A grapple's shell swings on a 60 mm pin (59.92 ground) held in the frame's two side plates. Design the boss that holds the pin at its nut end.

Distances are from the grapple's middle plane. The side plate, 15 mm of S355, lies between 155 and 170 and ends in an ear of 52 mm radius round the pin; its hole can be cut to suit. Inside, the thrust face of the shell's bush stands at 144 and needs 1 mm of side play. Outside, the pin's shoulder is at 200, where a disc spring of 80 mm diameter must bear on the boss.

Worst load is 290 kN across the pin, when one shell meets an obstacle alone. The pin doesn't turn in the boss. It is welded to the plate and later reamed in line with its fellow. 300 a year.

The 15 mm plate alone would bear 290,000 / (60 × 15) = 322 MPa from the pin, close to its yield. The boss therefore uses all the width there is, from 145 to 200: 55 mm, which brings the mean pressure to 88 MPa.

It is turned from a blank of wear steel 450 HB, since the pressure peaks at the bore's inner mouth as the pin bends.

A spigot of 80 mm goes through the plate and stands 10 mm out on the inside, so the boss can be welded on both faces. It leaves the ear a ring of nearly 12 mm. Outside, the boss steps up to 84 mm; the shoulder sets its depth against the plate, and the end face carries the whole disc spring. Both mouths of the 60 mm bore have a 1 mm lead-in for the pin.

CAD program (build123d, mm):

```python
"""Nut boss, drawn as reamed after welding: its bore is first turned to 59.

z runs outward from the boss's inner face, which lies 145 from the grapple's middle plane.
"""

from build123d import *

LEAD_IN = 1
SIDE_PLAY = 1  # to each side, between welded faces
MAIN_D = 60
HUB_OUT = 141
THRUST_T = 3
SIDE_IN, SIDE_T = 155, 15
SIDE_OUT = SIDE_IN + SIDE_T
PIVOT_BOSS_D, PIVOT_SPIGOT, BOSS_FACE = 84, 80, 200
BOSS_IN = HUB_OUT + THRUST_T + SIDE_PLAY  # a boss bears on its pin on both sides of the side plate
BOSS_LENGTH = BOSS_FACE - BOSS_IN


def half_section(*corners):
    """Half the section of a turned piece, from corners (diameter, z)."""
    return Face(Wire.make_polygon([(d / 2, 0, z) for d, z in corners]))


def pivot_boss_section():
    step, length = SIDE_OUT - BOSS_IN, BOSS_LENGTH
    return half_section((MAIN_D + 2, 0), (PIVOT_SPIGOT - 2, 0), (PIVOT_SPIGOT, LEAD_IN), (PIVOT_SPIGOT, step), (PIVOT_BOSS_D, step), (PIVOT_BOSS_D, length - LEAD_IN),
                        (PIVOT_BOSS_D - 2, length), (MAIN_D + 2, length), (MAIN_D, length - LEAD_IN), (MAIN_D, LEAD_IN))


with BuildPart() as pivot_boss:
    revolve(pivot_boss_section(), Axis.Z)

result = pivot_boss.part
```
